Design the base that carries a 9.1 kg bench dispenser on four stick-on feet 6 mm high, 1,000 a year. Measure x from mid-width, y rearward and z from the bench. It fits inside a deck shell 346 mm wide, from y -157 to 157.5, which rests on it at z 80 and screws down, with M3 screws into press-in nuts that need 4.2 mm holes, at (158.3, 18.5), (-158.3, -1.5), (-65, 147.8) and (45, 147.8); a bay at the front hangs down to z 57. The shell's rear, and its sides behind y -107, reach down only to z 65. Its upright inside corners are rounded at 4 mm. Its walls lean outward on the way down, so that at z 74 it is 346.6 mm wide inside and ends at y 157.8.

Press-in standoffs need 7.1 mm holes at (-105, -22), (-105, 92), (10, -22), (10, 70), (145, -22) and (92, 70), and 4.2 mm holes at x -25, 82 and 145 with y 87.5 and 132.5. A power supply screws on at (-114, -133) and (-114, -59), an earth stud at (-152, 70). The rear takes an inlet (27.4 x 31.4), a switch (13.2 x 19.4), a D-sub and a USB-B socket at (x, z) (-135, 38), (-95, 38), (106, 24) and (132, 23). Heat must escape, and leaked liquid must drain.

The base needs a floor, walls for the sockets and a seat for the deck, and one folded sheet gives all three. I use 1.5 mm DC01 steel, laser-cut, bent at one inside radius of 1.5 mm and powder-coated, with the earth point masked bare.

The tray is 344 x 306.5 mm, which leaves about 1 mm to the shell at the sides and rear. The side walls end at y 155.5, 1 mm short of the rear wall's outer face, because their ends are square and the shell's corners are rounded. Carried on to y 156.5, they would leave only 0.2 mm at their top at z 74, less than folding can hold; ending at y 155.5 leaves 0.8 mm there. Flanges 20 mm wide turn inward at z 80, along the stretches of side and rear wall that take the deck's four screws. Between them the walls stop at z 74, clear of the deck. The front wall stops at z 57, level with the bay's underside. The walls aren't joined at the corners, so nothing needs welding.

Ten upright slots of 26 x 3.5 mm in each side let heat out. Three 4 mm holes drain the floor. The cut edges must be brushed before coating, as the tray is too large to tumble.

The part in build123d (millimetres):

```python
"""Chassis."""

from build123d import *

X, Y, Z = Vector(1, 0, 0), Vector(0, 1, 0), Vector(0, 0, 1)
CUT = Mode.SUBTRACT
WALL = 3
DECK_Z = 83
FOOT_H = 6
FLOOR_DRAINS = [(x, -12) for x in (-90, 40, 120)]
SHEET, CHASSIS_X, CHASSIS_Y, FLANGE, LIP_H = 1.5, 172, (-150, 156.5), 20, 51
FLOOR_Z, FLANGE_Z, FLANGE_X, FLANGE_Y = FOOT_H + SHEET, DECK_Z - WALL, 138, (-35, 60)
VENTS = [(43 + 9.5 * k, 43.5) for k in range(10)]
LUG_PITCH = 10
LUGS = [Pos(158.3, 8.5, DECK_Z), Pos(-158.3, 8.5, DECK_Z) * Rot(Z=180), *(Pos(x, 147.8, DECK_Z) * Rot(Z=90) for x in (-55, 55))]  # rear pair
DECK_SCREWS = [(lug * Pos(0, LUG_PITCH, 0)).position for lug in LUGS]
PCB = 1.6
FRAME_SCREWS = [(-105, -22), (-105, 92), (10, -22), (10, 70), (145, -22), (92, 70)]
BOARD = Pos(60, 118.5, FOOT_H + 10)
BOARD_SCREWS = [(x, y) for x in (-85, 22, 85) for y in (-31, 14)]  # all in front of the rear flange, within reach from above
DSUB_X = 46
USB_X = 72
SERIAL, JACK_POSTS = Plane((BOARD.position.X + DSUB_X, CHASSIS_Y[1] - SHEET, BOARD.position.Z + PCB + 6.25), x_dir=X, z_dir=Y).location, [(-12.5, 0), (12.5, 0)]
SUPPLY, SUPPLY_SCREWS = Pos(-114, -96, FLOOR_Z), [(0, -37), (0, 37)]
INLET, SWITCH = (Plane((x, CHASSIS_Y[1], 38), x_dir=X, z_dir=Y).location for x in (-135, -95))
EARTH = (-152, 70)


def facing(point, normal):
    return Plane(Vector(point), z_dir=normal).location


def spot(frame, *point):
    return (frame * Pos(*point)).position


def shape(*corners):
    """A face through corners (x, y) or (x, y, radius)."""
    with BuildSketch() as sketch:
        Polygon(*[c[:2] for c in corners], align=None)
        for c in corners:
            if c[2:] and c[2]:
                fillet(sketch.vertices().sort_by_distance((*c[:2], 0))[0], c[2])
    face = sketch.face()
    return face if face.normal_at().Z > 0 else -face


def rect(x0, x1, y0, y1, r=0):
    return shape((x0, y0, r), (x1, y0, r), (x1, y1, r), (x0, y1, r))


def push_y(face, y0, y1, mode=Mode.ADD):
    """Extrudes a front view (x, z) from y0 to y1."""
    extrude(Pos(Y=y0) * (Plane.XZ * face), y1 - y0, dir=Y, mode=mode)


def push_x(face, x0, x1, mode=Mode.ADD):
    """Extrudes a side view (y, z) from x0 to x1."""
    extrude(Pos(X=x0) * (Plane.YZ * face), x1 - x0, dir=X, mode=mode)


def block(x0, x1, y0, y1, z0, z1, mode=Mode.ADD):
    with Locations(((x0 + x1) / 2, (y0 + y1) / 2, (z0 + z1) / 2)):
        Box(abs(x1 - x0), abs(y1 - y0), abs(z1 - z0), mode=mode)


def drill(points, along, *steps):
    """Holes at the points, in steps of (diameter, depth)."""
    for d, depth in steps:
        with Locations(*[facing(p, along) for p in points]):
            Cylinder(d / 2, depth, align=(Align.CENTER, Align.CENTER, Align.MIN), mode=CUT)


def rear_cutouts():
    """IEC 60320 C14 fused inlet, rocker switch, D-sub 9, USB-B"""
    top = BOARD.position.Z + PCB
    sizes = [(INLET.position.X, INLET.position.Z, 27.4, 31.4), (SWITCH.position.X, SWITCH.position.Z, 13.2, 19.4),
             (SERIAL.position.X, SERIAL.position.Z, 18.8, 10.4), (BOARD.position.X + USB_X, top + 5.5, 13.4, 12.4)]
    return [rect(x - w / 2, x + w / 2, z - h / 2, z + h / 2, 0.5) for x, z, w, h in sizes]


def floor_holes():
    plan = lambda frame, points: [tuple(spot(frame, *p))[:2] for p in points]
    return [(7.1, FRAME_SCREWS), (4.2, plan(BOARD, BOARD_SCREWS)), (3.4, plan(SUPPLY, SUPPLY_SCREWS)), (4, [EARTH]), (4, FLOOR_DRAINS)]


def wall(edge, length, flange):
    """A wall that rises at u = edge, with its bends and top flange, as a section (u, z)."""
    r, top = SHEET, FLANGE_Z if flange else FOOT_H + LIP_H
    head = [(edge, top, 2 * r), (edge - flange, top), (edge - flange, top - r), (edge - r, top - r, r)] if flange else [(edge, length), (edge - r, length)]
    return shape((edge - 5, FOOT_H), (edge, FOOT_H, 2 * r), *head, (edge - r, FLOOR_Z, r), (edge - 5, FLOOR_Z))

front, rear, x = CHASSIS_Y[0] + 4, CHASSIS_Y[1] - 4, CHASSIS_X - 4
with BuildPart() as chassis:
    push_y(wall(CHASSIS_X, FLANGE_Z - 6, 0), front, FLANGE_Y[0])
    push_y(wall(CHASSIS_X, 0, FLANGE), *FLANGE_Y)
    push_y(wall(CHASSIS_X, FLANGE_Z - 6, 0), FLANGE_Y[1], rear)
    block(CHASSIS_X - SHEET, CHASSIS_X, rear, CHASSIS_Y[1] - 1, FLOOR_Z + 4, FLANGE_Z - 6)  # stops short of the shell's rounded corner
    block(x, CHASSIS_X - SHEET - 0.5, CHASSIS_Y[1] - SHEET, CHASSIS_Y[1], FLOOR_Z + 4, FLANGE_Z - 6)
    mirror(about=Plane.YZ)
    block(-x, x, front, rear, FOOT_H, FLOOR_Z)
    push_x(wall(CHASSIS_Y[1], FLANGE_Z - 6, 0), -x, x)
    push_x(wall(CHASSIS_Y[1], 0, FLANGE), -FLANGE_X, FLANGE_X)
    push_x(wall(-CHASSIS_Y[0], FOOT_H + LIP_H, 0).mirror(Plane.YZ), -x, x)
    with BuildSketch(Plane.YZ), Locations(*VENTS):
        SlotOverall(26, 3.5, rotation=90)
    extrude(amount=200, both=True, mode=CUT)
    for cutout in rear_cutouts():
        push_y(cutout, rear, rear + 5, CUT)
    for d, places in floor_holes():
        drill([(u, v, FOOT_H) for u, v in places], Z, (d, SHEET))
    drill(DECK_SCREWS, -Z, (4.2, WALL + SHEET))
    drill([spot(SERIAL, *p) for p in JACK_POSTS], Y, (3.2, SHEET))

result = chassis.part
```
